This wall closes one long side of a driverless vehicle's welded frame, around a drive wheel. Heights are from the floor, lengths from the wheel axis, rearward positive.

- Outer face 364 mm from the centre line.
- Wheel: 200 mm diameter, axis 100 mm high, moves 10 mm up and down, passes through the wall.
- End shells, 5 mm thick, meet it at ±321.5. The floor plate lies inside, 25 to 33 high.
- Suspension axle, 19.96 mm diameter, at 127, 100 high: up to 3 kN. Its keeper takes an M5 screw 30 mm above. Its inner end lies in a lug welded to the floor plate, 243 to 253 mm from the centre line.
- Spring anchor with a 15 × 16 mm tab at −57.5, 230 high.
- Button panel: four M5 screws, 108 × 74 mm apart, about (−172, 94). The buttons' bodies fill 61 × 61 mm about (−158, 90).
- A skirt outside has its edge at up to 229 and rises 60 mm; no gap may open. Free height: 305.
- 600 a year, indoors.

The wall is a flat plate with several openings, so I laser-cut it from 5 mm S355, level with the end shells it is welded to. The axle presses on its bore with 3,000/(20 × 5) = 30 MPa. It has only 0.04 mm of play there, and a laser holds a bore to about 0.1 mm. So the laser leaves this bore at 19 mm, and after welding it is opened and reamed to 20 H8 in line with the lug's; the model shows it finished.

The wheel opening is an upright slot of 107 mm radius with its centres 12 mm apart. That leaves at least 3 mm round the tyre at both ends of its travel, and 87 mm of steel above. The top edge is at 300, so it still laps the raised skirt's edge at 289 by 11 mm.

The button window is 68 mm square and leaves 17 mm to the wheel opening. The anchor's slot has 0.2 mm of play all round its tab, so the tab locates the anchor for welding. The M5 threads are cut in the plate itself. A 0.3 mm chamfer breaks the profile's cut edges, which hands meet.

The model, in CadQuery:

```python
"""Side wall."""

import math
import cadquery as cq

SIDES = (1, -1)  # left, right
WELD_GAP = 0.1
EDGE_BREAK = 0.3  # the chamfer on cut edges that a hand meets
BODY_HALF_W, BODY_END, BODY_FLAT = 364, (464, 500, 135), 155
BODY_LAND = 6  # straight between the two rolled radii
CLEARANCE = 25
WALL = 5
SIDE_TOP = 300  # the side walls stay behind the skirt with the deck up
TAB_PLAY = 0.2
ANCHOR_TAB = 16
ARCH_R, ARCH_PLAY = 107, 6
PANEL_AT = (-172, 94)
PANEL_SCREWS = (108, 74)
BUTTON_AT = (-158, 90)
BUTTON_WINDOW = 68
WHEEL_D = 200
AXLE_Z = WHEEL_D / 2
PIVOT_Y = 127
KEEPER_PITCH = 30
PIN_D = 20
ANCHOR_Y = -50
ANCHOR_T = 15
SHAFT_Z = 100
MAIN_ARM = 150
SWING = 30
COS = math.cos(math.radians(SWING))
ACT_Z = SHAFT_Z + MAIN_ARM * COS


def grid(w, h, at=(0, 0)):
    return [(at[0] + i * w / 2, at[1] + j * h / 2) for j in SIDES for i in SIDES]


def end_turn(half_w, end, flat=0, land=0):
    """For a bowed end: the y at which the side ends, and the angle through which the bow turns."""
    half_l, bow, corner = end
    turn = math.asin((half_w - corner - flat) / math.hypot(bow - corner, land)) - math.atan2(land, bow - corner)
    return half_l - bow + (bow - corner) * math.cos(turn) - land * math.sin(turn), math.degrees(turn)


SEAM_Y, BOW_TURN = end_turn(BODY_HALF_W, BODY_END, BODY_FLAT, BODY_LAND)


def slot_for(w, h):
    """The opening for a tab of that section."""
    return w + 2 * TAB_PLAY, h + 2 * TAB_PLAY


window = (
    cq.Workplane("XY")
    .moveTo(*BUTTON_AT)
    .rect(BUTTON_WINDOW, BUTTON_WINDOW)
    .extrude(WALL)
    .edges("|Z")
    .fillet(8)
)

wall = (
    cq.Workplane("XY")
    .moveTo(0, (CLEARANCE + SIDE_TOP) / 2)
    .rect(2 * (SEAM_Y - WELD_GAP), SIDE_TOP - CLEARANCE)
    .extrude(WALL)
    .moveTo(0, AXLE_Z)
    .slot2D(2 * ARCH_PLAY + 2 * ARCH_R, 2 * ARCH_R, 90)
    .cutThruAll()
    .cut(window)
    .moveTo(ANCHOR_Y - ANCHOR_T / 2, ACT_Z)  # behind the skirt
    .rect(*slot_for(ANCHOR_T, ANCHOR_TAB))
    .cutThruAll()
    .faces("|Z")
    .edges()
    .chamfer(EDGE_BREAK)
)

result = (
    wall.faces(">Z")
    .workplane(origin=(0, 0, 0))
    .pushPoints([(PIVOT_Y, AXLE_Z)])
    .hole(PIN_D)
    .pushPoints([(PIVOT_Y, AXLE_Z + KEEPER_PITCH), *grid(*PANEL_SCREWS, PANEL_AT)])
    .hole(5)
)
```
